Background: a drone's motor mount sits like a saddle over the end of an arm tube. The part wanted here closes the grip from below and carries the speed controller's pod.

Datum: the tube's axis is X, with x = 0 on the motor's axis and negative toward the hub; Z is up.
- Tube: 25 mm outside, ending at x = −26 mm.
- Mount: underside at z = −10 mm, with a 25 mm wide slot between its cheeks.
- Four M3 screws come up from below at x = −33 and −55, y = ±17 mm. A fifth, at x = −44, y = 0, passes through the tube.
- Pod: two M3 screws from below at x = −44, y = ±17 mm, through 2.5 mm ears.
- Load: 30 N of thrust at x = 0, which puts 75 N on the outer pair of screws.
- Nothing, the heads of the five clamp screws included, below z = −16.5 mm.
- Yearly need: 144.

The part must squeeze a tube, hold screw threads and stay thin, which suits milled 6061, anodised.

It is a 30 × 40 mm plate, 4 mm thick, with a cradle rising from it. The cradle is 24.4 mm wide, so it enters the mount's 25 mm slot with 0.3 mm each side, and its 25 mm bore holds the tube's lower flanks up to z = −6 mm. Under the tube 2 mm of metal remains.

The plate's top stops 0.5 mm short of the mount. The screws therefore pull the cradle against the tube rather than plate against mount.

The plate's underside is at z = −14.5 mm. Low button heads of 1.65 mm then end at −16.15, just inside the limit.

The five clamp screws pass through 3.2 mm holes. The pod's two holes are tapped M3 through the full 4 mm, so the pod comes off without loosening the motor.

The model, in CadQuery:

```python
"""Motor clamp. The lower half of the motor's clamp; its cradle rises between the saddle's cheeks."""

import cadquery as cq

M3_CLOSE = 3.2
CLAMP_GAP = 0.5  # the plate stops this short of the mount's underside, so that the screws squeeze the tube
TUBE_D = 25
SLEEVE_FOOT = -10
SADDLE_X, SADDLE_BOLT_X, SADDLE_BOLT_Y = -44, 11, 17  # the clamp's middle, where a cross screw pins the tube
SADDLE_BOLTS = [(s * SADDLE_BOLT_X, t * SADDLE_BOLT_Y) for s in (-1, 1) for t in (-1, 1)]
POD_BOLTS = [(0, t * SADDLE_BOLT_Y) for t in (-1, 1)]
CRADLE_L, CRADLE_W, CRADLE_T, CRADLE_TOP, CRADLE_HALF = 30, 40, 4, -6, TUBE_D / 2 - 0.3  # the clamp's lower half
CRADLE_FOOT = SLEEVE_FOOT - CLAMP_GAP - CRADLE_T

foot = cq.Workplane("XY", origin=(SADDLE_X, 0, CRADLE_FOOT))
cradle = foot.rect(CRADLE_L, 2 * CRADLE_HALF).extrude(CRADLE_TOP - CRADLE_FOOT)
tube = cq.Workplane("YZ", origin=(SADDLE_X, 0, 0)).circle(TUBE_D / 2).extrude(CRADLE_L / 2, both=True)

clamp = (
    foot.box(CRADLE_L, CRADLE_W, CRADLE_T, centered=(True, True, False))
    .union(cradle)
    .cut(tube)
    .pushPoints([*SADDLE_BOLTS, (0, 0)])
    .circle(M3_CLOSE / 2)
    .cutThruAll()
    .pushPoints(POD_BOLTS)
    .circle(3 / 2)  # M3
    .cutThruAll()
)

result = clamp
```
